- Job: guides a caster that presses on a load cell under a cart's base. Two of these, one above the other, let the caster move up and down but not rock.
- Posts: four, on a 51.5 x 34.5 mm rectangle centred on the cell. Each has a 7 mm spigot and a 9 mm shoulder. One diagonal pair is fixed to the base, the other to the caster.
- The two pieces lie 6.5 mm apart.
- The cell, 25 x 30 mm in plan with the 30 mm along the short side of the rectangle, stands inside and must not be touched.
- Load: a moment up to 1.5 N·m from wheel trail and drag, in any direction; stops take anything above it.
- Travel: 0.4 mm down when the caster is lifted.
- The pair may take no more than about 2% of the wheel's load. The cell's stiffness is estimated at 2,300 N/mm.
- Indoor use; 80 a year.

The piece must be soft upright and stiff in its own plane, so it is a flat rectangular ring of hard spring steel, 0.5 mm thick, with 3 mm bars. Laser cutting gives the outline without tooling; blackening protects it.

Between the posts' shoulders the long bars are 42.5 mm and the short ones 25.5 mm. Summing 12EI/L³ over the pair's eight bars gives about 23 N/mm, 1% of the cell's stiffness.

In plane, 1.5 N·m / 6.5 mm = 231 N, or 115 N on each of two long bars. They buckle at 4π²EI/L² = 140 N. A 0.4 mm drop bends the short bars to 3Etδ/L² = 190 MPa, low for spring steel.

The window is 31.5 mm across, which leaves the cell 0.75 mm at each side; 4.5 mm bars would touch it. Corner pads of 10 mm surround 7.1 mm holes and back the posts' full shoulders.

CAD program (CadQuery, mm):

```python
"""Caster leaf."""

import cadquery as cq

GUIDE_PITCH = (51.5, 34.5)
LEAF_T, LEAF_W, LEAF_PAD_D, LEAF_HOLE = 0.5, 3, 10, 7.1
GUIDES = [(i * GUIDE_PITCH[0] / 2, j * GUIDE_PITCH[1] / 2) for i in (-1, 1) for j in (-1, 1)]

leaf = (
    cq.Workplane("XY")
    .rect(*[pitch + LEAF_W for pitch in GUIDE_PITCH])
    .rect(*[pitch - LEAF_W for pitch in GUIDE_PITCH])
    .extrude(LEAF_T)
    .pushPoints(GUIDES)
    .circle(LEAF_PAD_D / 2)
    .extrude(LEAF_T)
    .faces(">Z")
    .workplane(origin=(0, 0, 0))
    .pushPoints(GUIDES)
    .hole(LEAF_HOLE)
)

result = leaf
```
